A belt pulley at the back of a robot's elbow has to turn the hollow input of a reducer at the front. This shaft links them, at up to 4,600 rpm and 1.6 N m. A 15 mm cable tube runs through its whole length at another speed and must never touch.

Distances run back from the end face of the reducer's input. That end is a ring, 34 mm outside and 21 mm inside, with six M3 threads on a 27.5 mm circle. A bearing, 20 x 32 x 7 mm, lies from 103.5 to 110.5 mm. The pulley's belt runs at 120.25 mm; its 20 mm bore has a flat 9.5 mm from the axis. Between 24 and 83 mm a casting comes within 12.2 mm of the axis.

Inertia costs acceleration, so keep it light. 3,000 a year.

Cable tube and casting leave little between them. A bore of 17 mm gives the tube 1 mm all round, and an outside of 21.8 mm passes the casting by 1.3 mm. The wall between is 2.4 mm.

At the rear the shaft steps down to 20.01 mm, a light press in the bearing. The step stops 0.4 mm short of it, so the shoulder can't push the bearing endways. One 0.5 mm flat drives the pulley. It leaves 1 mm of wall, where 1.6 N m makes only about 3 MPa.

At the front a 39 mm flange carries six screws, and a 34 mm recess, 3 mm deep, fits over the reducer's ring and centres the shaft.

With stress that low, steel would only add inertia. 7075-T6 is hard enough for the press fit and the flat. The shaft is turned against a tailstock, drilled through from the flange, then flatted.

CAD program (FreeCAD, mm):

```python
"""J4 drive shaft.

z = 0 is the end face of the reducer's input, and z runs forward, so distances back from that face are negative.
J4_SEAT and the places ending in _X are measured forward from the elbow's pivot, which lies 53.5 mm behind that face.
"""

import math
import FreeCAD as App
import Part
from FreeCAD import Vector

CLEARANCE = {3: 3.4, 4: 4.5, 5: 5.5, 6: 6.6, 8: 9}
LEAD_IN = 0.4
TIGHT = 0.005
FLAT = 0.5  # depth of a shaft's flat

FRAME_40_BELT = 8.75  # from the flange to the middle of the belt
HTD_3M_FACE, HTD_3M_RIM = 6.9, 0.8

J4_UNIT_END = 34
J4_UNIT_END_Z = -31.5
J4_UNIT_END_SCREWS = (27.5, 6, 3)  # circle, count, size
J4_SEAT = 85
BULKHEAD_X, BULKHEAD_THICK = -50, 8
J4_BELT_X = BULKHEAD_X - BULKHEAD_THICK - FRAME_40_BELT
CABLE_TUBE = (15, 1)


def polar(radius, degrees):
    return radius * math.cos(math.radians(degrees)), radius * math.sin(math.radians(degrees))


def ring(screws):
    """Places of a ring of screws, half a step off the axes."""
    diameter, count = screws[:2]
    return [polar(diameter / 2, (k + 0.5) * 360 / count) for k in range(count)]


def turned(points):
    """Revolves a (radius, z) profile about Z."""
    corners = [Vector(r, 0, z) for r, z in points]
    face = Part.Face(Part.makePolygon(corners + corners[:1]))
    return face.revolve(Vector(0, 0, 0), Vector(0, 0, 1), 360)


J4_SHAFT_END = J4_BELT_X - 5 - J4_SEAT - J4_UNIT_END_Z
seat_end = BULKHEAD_X + 0.4 - J4_SEAT - J4_UNIT_END_Z

seat_r = (20 + 2 * TIGHT) / 2
body_r = 21.8 / 2
flange_r = 39 / 2
bore_r = (CABLE_TUBE[0] + 2) / 2
recess_r = J4_UNIT_END / 2

# Proud edges get a lead-in.
outside = [
    (seat_r - LEAD_IN, J4_SHAFT_END),
    (seat_r, J4_SHAFT_END + LEAD_IN),
    (seat_r, seat_end),
    (body_r - LEAD_IN, seat_end),
    (body_r, seat_end + LEAD_IN),
    (body_r, -4),
    (flange_r - LEAD_IN, -4),
    (flange_r, -4 + LEAD_IN),
    (flange_r, 3 - LEAD_IN),
    (flange_r - LEAD_IN, 3),
]
inside = [
    (bore_r + LEAD_IN, J4_SHAFT_END),
    (bore_r, J4_SHAFT_END + LEAD_IN),
    (bore_r, -LEAD_IN),
    (bore_r + LEAD_IN, 0),
    (recess_r, 0),
    (recess_r, 3 - LEAD_IN),
    (recess_r + LEAD_IN, 3),
]
shaft = turned(outside + inside[::-1])

# Screw holes through the flange
screw_r = CLEARANCE[J4_UNIT_END_SCREWS[2]] / 2
cutters = [Part.makeCylinder(screw_r, 6, Vector(x, y, -5)) for x, y in ring(J4_UNIT_END_SCREWS)]

# The flat faces +X
flat_length = 5 + HTD_3M_FACE / 2 + HTD_3M_RIM
cutters.append(Part.makeBox(2, 20, flat_length, Vector(20 / 2 - FLAT, -10, J4_SHAFT_END)))

result = shaft.cut(cutters)
Part.show(result)
```
